A guide rail on an aluminium beam is held down by eight M5 screws at 70 mm pitch, and this part takes their threads. It lies in a slot under the rail, 13 mm wide and 6.5 mm high, open at the ends of the 600 mm beam, with a 6 mm mouth through a 3 mm lip; the screws reach 5 mm below that lip. Each is tightened to about 6 kN, a guide block can lift the rail with 1.5 kN, and the yearly need is 800.

The 3 mm lip is too thin to hold an M5 thread, so the threads go into steel below it. Bright C45 flat bar, 12 x 6 mm, fits the slot as it comes. It is sawn, then drilled and tapped in a jig, and zinc plated.

One long strip replaces eight loose nuts, which would each have to be found under a rail hole. Eight threads at 70 mm span 490 mm, and 15 mm beyond each end hole makes 520 mm.

The 12 mm width cannot turn in the 13 mm slot, and it bears 3 mm under the lip on each side. The 6 mm thickness leaves 0.5 mm to slide. The screws reach 5 mm in, about one diameter, which suits steel. The 6 kN preload stays well above the 1.5 kN lift.

The model, in build123d:

```python
"""Nut strip."""

from build123d import *

RAIL_PITCH = 70
RAIL_HOLES = 8
NUT_STRIP_L, NUT_STRIP_W, NUT_STRIP_T = 520, 12, 6
HANGING = (Align.CENTER, Align.CENTER, Align.MAX)

with BuildPart() as strip:
    Box(NUT_STRIP_L, NUT_STRIP_W, NUT_STRIP_T, align=HANGING)
    with GridLocations(RAIL_PITCH, 1, RAIL_HOLES, 1):
        Hole(5 / 2)

result = strip.part
```
